This link of a robot arm joins shoulder and elbow, 400 mm apart. Datum: the shoulder axis at mid-width, z toward the elbow, y across.

- At each axis it straddles a drum 120 mm wide. Radii: 56 at the shoulder, 48 at the elbow.
- Reducers and trunnions seat at y = ±72. Shoulder: 93 pilot, 110 flange, M4 on a 102 circle. Elbow: 78, 90, M3 on 84. Twelve screws hold each reducer (shoulder −y, elbow +y), six each trunnion.
- Two motors, 60 square and up to 142 long, lie across it at x = −9: z = 128 from −y, 195 from +y. Each plate has four M5 screws, 48 × 82 apart.
- A forearm 119 wide folds down between the elbow ears.
- A cable harness crosses inside; covers close both sides at y = ±84.
- Peak torque: 204 N m at the shoulder, 107 at the elbow.
- 20 a year.

The link must be stiff, hollow and forked at both ends, so I cast it in A356 round one sand core. Both sides are then milled, with the four ears' bores.

The ears stand 126 mm apart, which leaves 3 mm beside each drum. They are 8 to 9 mm thick at the seats, so M4 threads run about two diameters deep. At peak each shoulder screw carries 204 / (0.051 × 12) = 0.33 kN.

A 10.5 mm rim round the flanges takes the covers' M4 screws and gives end radii of 66 and 56 mm. Between the ends the front is waisted to 42 mm. A scoop between the upper ears lets the forearm fold in.

Rectangular openings pass the motors. The longest one's encoder reaches y = 70, so it needs an opening through the far wall, which lies from 65 to 72. Two ears have threaded pads, whose flanks slope so that they draw from the sand.

CAD program (CadQuery, mm):

```python
"""Lower arm."""

import math
import cadquery as cq


def corners(a, b, centre=(0, 0)):
    return [(centre[0] + i * a / 2, centre[1] + j * b / 2) for i, j in ((1, 1), (-1, 1), (-1, -1), (1, -1))]


LOWER_LENGTH = 400
HARNESS_CLAMP, SMALL_CLAMP = (19, 7), (16.5, 2)  # the screw of a ratchet strap on a foot, drawn tight round the leads
SIZE_25 = dict(pilot=93, circle=102, screw=4, count=12)
SIZE_20 = dict(pilot=78, circle=84, screw=3, count=12)
HOME_PIN = 3
SHOULDER_R, ELBOW_R, WAIST_X, WAIST_R, CROWN = 66, 56, 42, (200, 120), 3
LOWER_SIDE = 84
FORK = 63
LOWER_SEAT, LOWER_INSIDE, RIM = 72, 65, 10.5
SCOOP_FRONT = [(0, 252), (16, 247), (32, 232), (48, 203), (64, 150)]  # the floor of the scoop, x and z
SCOOP_BACK = [(0, 252), (-24, 249), (-48, 242), (-72, 228)]
THROAT_FRONT = [(0, 59), (16, 63), (32, 76), (48, 104), (71, 170)]
THROAT_BACK = [(0, 59), (-24, 62), (-48, 67), (-72, 76)]
LOWER_ROOM = [(-60, 78, 8), (0, 65, 30), (26, 76, 20), (38, 102, 30), (38, 208, 30), (25, 234, 20), (0, 247, 30), (-55, 235, 8)]
LOWER_MOTOR_X, SHOULDER_MOTOR_Z, ELBOW_MOTOR_Z = -9, 128, 195
MAIN_SLOTS = (48, 82)
COVER_SCREW_IN = 5.5
COVER_SCREW_Z = (138, 254)
CLAMP_LEAN, CLAMPS = 11, {"+Y": (HARNESS_CLAMP, (-14, 62)), "-Y": (SMALL_CLAMP, (-8, 300))}  # of the harness
EAR_PAD, EAR_PAD_PROUD, EAR_PAD_FLANK, EAR_PAD_ANGLES = 24, 4, 40, (30, 45)  # on the far ear at the shoulder and the near one at the elbow; the angles are from the front
EAR_PAD_HOLES = 12  # between two threads in each pad, for a cable saddle
DRAFT = 1.5
SLOPE = math.tan(math.radians(DRAFT))
PITCH = {4: 0.7, 5: 0.8}
TAP_DRILL = {4: 3.3, 5: 4.2}
POINT, JIG_POINT = (0.5 / math.tan(math.radians(angle / 2)) for angle in (140, 118))  # length of a drill's point for each mm of diameter


def polar(r, angle):
    return r * math.cos(math.radians(angle)), r * math.sin(math.radians(angle))


def ring(count, d, first=0, centre=(0, 0)):
    return [(centre[0] + u, centre[1] + v) for u, v in (polar(d / 2, first + 360 * k / count) for k in range(count))]


def facing(way, level=0, spot=(0, 0)):
    """The frame of a face that looks along "+X" ... "-Z" at that level; spot gives the other two coordinates."""
    k, sign = "XYZ".index(way[1]), 1 if way[0] == "+" else -1
    normal = tuple(sign * (i == k) for i in range(3))
    origin = (*spot[:k], level, *spot[k:])
    return cq.Plane(origin, (0, 1, 0) if k == 0 else (1, 0, 0), normal).location


def on(way, level, spots):
    return [facing(way, level, spot) for spot in spots]


def turned(points, at):
    """Revolves a profile of (radius, z) points about the z of each place."""
    tool = cq.Workplane("XZ").polyline(points).close().revolve(360, (0, 0, 0), (0, 1, 0)).val()
    return cq.Compound.makeCompound([tool.moved(place) for place in at])


def tapped(at, size, depth, point=POINT):
    """Blind threads, with the tapping drill's deeper hole and its point."""
    r, p, deep = size / 2, TAP_DRILL[size] / 2, depth + 3 * PITCH[size]
    return turned([(0, 0), (r, 0), (r, -depth), (p, -depth), (p, -deep), (0, -deep - 2 * p * point)], at)


def through(at, d, depth):
    return turned([(0, 0), (d / 2, 0), (d / 2, -depth), (0, -depth)], at)


def bore(at, d, depth, lead):
    """A bore with a lead-in at its mouth."""
    return turned([(0, 0), (d / 2 + lead, 0), (d / 2, -lead), (d / 2, -depth), (0, -depth)], at)


def outline(points):
    """A wire from (x, y) corners; a third number rounds that corner."""
    wire = cq.Wire.makePolygon([cq.Vector(p[0], p[1], 0) for p in points], close=True)
    for x, y, r in (p for p in points if len(p) > 2 and p[2]):
        corner = min(wire.Vertices(), key=lambda v: math.dist(v.toTuple(), (x, y, 0)))
        wire = wire.fillet2D(r, [corner])
    return wire


def panel(u, v, r=0):
    """A rectangle between two u and two v, with corners of radius r."""
    return outline([(u[0], v[0], r), (u[1], v[0], r), (u[1], v[1], r), (u[0], v[1], r)])


def span(width, middle=0):
    return middle - width / 2, middle + width / 2


def side_view(shape, y):
    """A wire drawn in (x, z), stood up at that y."""
    return shape.moved(cq.Plane.named("XZ", (0, y, 0)).location)


def front_view(shape, x):
    """A wire drawn in (y, z), stood up at that x."""
    return shape.moved(cq.Plane.named("YZ", (x, 0, 0)).location)


def pocket(wire, sign, level, depth):
    """Goes inward from a level on the +y or -y side."""
    return cq.Workplane("XZ").add(side_view(wire, sign * level)).toPending().extrude(sign * depth)


def flange_bolts(s, centre=(0, 0)):
    return ring(s["count"], s["circle"], 180 / s["count"], centre)


def trunnion_turn(s):
    """The shoulder's trunnion, on the far side, is turned by one hole to meet its threads."""
    return 360 / s["count"] * (s is SIZE_25)


def home_spot(s, centre):
    """On the trunnion's bolt circle. A pin goes through ear and drum when the lower arm is upright, or the forearm square to it."""
    return ring(1, s["circle"], -trunnion_turn(s), centre)


ELBOW_AT = (0, LOWER_LENGTH)
BACK_ANGLE = 180 - math.degrees(math.asin((SHOULDER_R - ELBOW_R) / LOWER_LENGTH))


def lower_outline(grow=0):
    """The side view: two round ends, a straight back and a waisted front."""
    big, small, waist, top = SHOULDER_R + grow, ELBOW_R + grow, WAIST_X + grow, cq.Vector(*ELBOW_AT)
    low, high = (math.degrees(math.acos((WAIST_X + w) / (r + w))) for r, w in zip((SHOULDER_R, ELBOW_R), WAIST_R))
    a, d = cq.Vector(*polar(big, low)), top + cq.Vector(*polar(small, -high))
    b = cq.Vector(waist, polar(SHOULDER_R + WAIST_R[0], low)[1])
    c = cq.Vector(waist, LOWER_LENGTH - polar(ELBOW_R + WAIST_R[1], high)[1])
    e, f = top + cq.Vector(*polar(small, BACK_ANGLE)), cq.Vector(*polar(big, BACK_ANGLE))
    return cq.Wire.assembleEdges([
        cq.Edge.makeTangentArc(a, cq.Vector(*polar(1, low + 90)), b),
        cq.Edge.makeLine(b, c),
        cq.Edge.makeTangentArc(c, cq.Vector(0, 1, 0), d),
        cq.Edge.makeThreePointArc(d, top + cq.Vector(0, small), e),
        cq.Edge.makeLine(e, f),
        cq.Edge.makeThreePointArc(f, cq.Vector(0, -big), a),
    ])


def cover_screws():
    """Each screw of a side cover: x and z."""
    low = [polar(SHOULDER_R - COVER_SCREW_IN, a) for a in (30, 180, 270)]
    high = [(x, LOWER_LENGTH + z) for x, z in (polar(ELBOW_R - COVER_SCREW_IN, a) for a in (90, 180, 330))]
    back = lambda z: COVER_SCREW_IN - SHOULDER_R + (SHOULDER_R - ELBOW_R) * z / LOWER_LENGTH
    return low + high + [(WAIST_X - COVER_SCREW_IN, z) for z in COVER_SCREW_Z] + [(back(z), z) for z in COVER_SCREW_Z]


def scoop_section(x, floor):
    """The shield-shaped gap of the upper fork, in which the forearm lies when it folds down."""
    half = FORK + abs(x) * SLOPE
    side = [(half, 335), (half - 5, floor + 40), (half - 21, floor + 8)]
    points = [cq.Vector(x, y, z) for y, z in [*side, (0, floor), *((-y, z) for y, z in side[::-1])]]
    a, b = cq.Vector(x, half, 470), cq.Vector(x, -half, 470)
    return cq.Wire.assembleEdges([
        cq.Edge.makeLine(a, points[0]),
        cq.Edge.makeSpline(points, tangents=[cq.Vector(0, 0, -1), cq.Vector(0, 0, 1)]),
        cq.Edge.makeLine(points[-1], b),
        cq.Edge.makeLine(b, a),
    ])


def throat_section(x, roof):
    half = FORK + abs(x) * SLOPE
    return front_view(outline([(-half, -80), (half, -80), (half, roof, 6), (-half, roof, 6)]), x)


EAR_PADS = [(cq.Location((0, 0, z), (0, 1, 0), -angle), r, side * ((FORK + LOWER_SIDE) / 2 + 1))
            for r, z, side, angle in zip((SHOULDER_R, ELBOW_R), (0, LOWER_LENGTH), (1, -1), EAR_PAD_ANGLES)]


def ear_pad(r, y):
    """It stands on +x of a rim; its flanks slope, so that it draws from the sand."""
    foot = EAR_PAD_PROUD + 5
    run = foot / math.tan(math.radians(EAR_PAD_FLANK))
    faces = [(r + EAR_PAD_PROUD - foot, 17, EAR_PAD + 2 * run), (r + EAR_PAD_PROUD, 15, EAR_PAD)]
    return cq.Solid.makeLoft([front_view(panel(span(wide, y), span(long), 3), x) for x, wide, long in faces], True)


def lower_arm_skin():
    sides = [side_view(lower_outline(grow), y) for y, grow in ((-LOWER_SIDE, 0), (0, CROWN), (LOWER_SIDE, 0))]
    skin = cq.Workplane(obj=cq.Solid.makeLoft(sides))
    for shape, rows in ((scoop_section, SCOOP_FRONT), (scoop_section, SCOOP_BACK), (throat_section, THROAT_FRONT), (throat_section, THROAT_BACK)):
        skin = skin.cut(cq.Solid.makeLoft([shape(*row) for row in rows]))
    for frame, r, y in EAR_PADS:
        skin = skin.union(ear_pad(r, y).moved(frame))
    return skin


def lower_arm_room():
    return pocket(outline(LOWER_ROOM), 1, LOWER_INSIDE, 2 * LOWER_INSIDE).faces("|Y").edges().fillet(4)


def main_plate_screws(z):
    return corners(*MAIN_SLOTS, (LOWER_MOTOR_X, z))


def clamp_place(way):
    """A harness clamp on the floor of one side's recess."""
    lean = 180 - CLAMP_LEAN if way == "+Y" else -CLAMP_LEAN / 2
    return facing(way, LOWER_SEAT if way == "+Y" else -LOWER_SEAT, CLAMPS[way][1]) * cq.Location((0, 0, 0), (0, 0, 1), lean)


def lower_arm_cuts():
    """Each side has one reducer, its motor and belt, and the other joint's trunnion."""
    cuts, web = [], LOWER_SEAT - FORK
    window = LOWER_SEAT - LOWER_INSIDE + 1
    for way, sign, driven, motor_z, hatch_z in (("-Y", -1, SIZE_25, SHOULDER_MOTOR_Z, 206), ("+Y", 1, SIZE_20, ELBOW_MOTOR_Z, 100)):
        seat = sign * LOWER_SEAT
        clamp_screw = cq.Location(cq.Vector(*CLAMPS[way][0], 0))
        cuts += [pocket(lower_outline(-RIM), sign, LOWER_SIDE, LOWER_SIDE - LOWER_SEAT),
                 pocket(panel((LOWER_MOTOR_X - 40, LOWER_MOTOR_X + 32), span(66, motor_z), 7), sign, LOWER_SEAT, window),
                 pocket(panel((LOWER_MOTOR_X - 38, LOWER_MOTOR_X + 32), span(46, hatch_z), 9), sign, LOWER_SEAT, window),
                 tapped(on(way, seat, main_plate_screws(motor_z)), 5, 9),
                 tapped([clamp_place(way) * clamp_screw], 4, 6.5),
                 tapped(on(way, sign * LOWER_SIDE, cover_screws()), 4, 7)]
        for s, centre in ((SIZE_25, (0, 0)), (SIZE_20, ELBOW_AT)):
            cuts += [bore([facing(way, seat, centre)], s["pilot"], web + 0.5, 0.5),
                     through(on(way, seat, flange_bolts(s, centre)[::1 if s is driven else 2]), s["screw"], web)]
            if s is not driven:
                cuts.append(through(on(way, seat, home_spot(s, centre)), HOME_PIN, web))
    encoder = (LOWER_MOTOR_X - 27, LOWER_MOTOR_X + 27), span(54, SHOULDER_MOTOR_Z)  # the shoulder motor's encoder reaches into the far wall
    return [*cuts, pocket(panel(*encoder, 22), 1, LOWER_SEAT, window)]


ear_pad_threads = tapped([frame * facing("+X", r + EAR_PAD_PROUD, (y, z)) for frame, r, y in EAR_PADS for z in span(EAR_PAD_HOLES)], 4, 6, JIG_POINT)

result = lower_arm_skin().cut(lower_arm_room())
for tool in (*lower_arm_cuts(), ear_pad_threads):
    result = result.cut(tool)
```
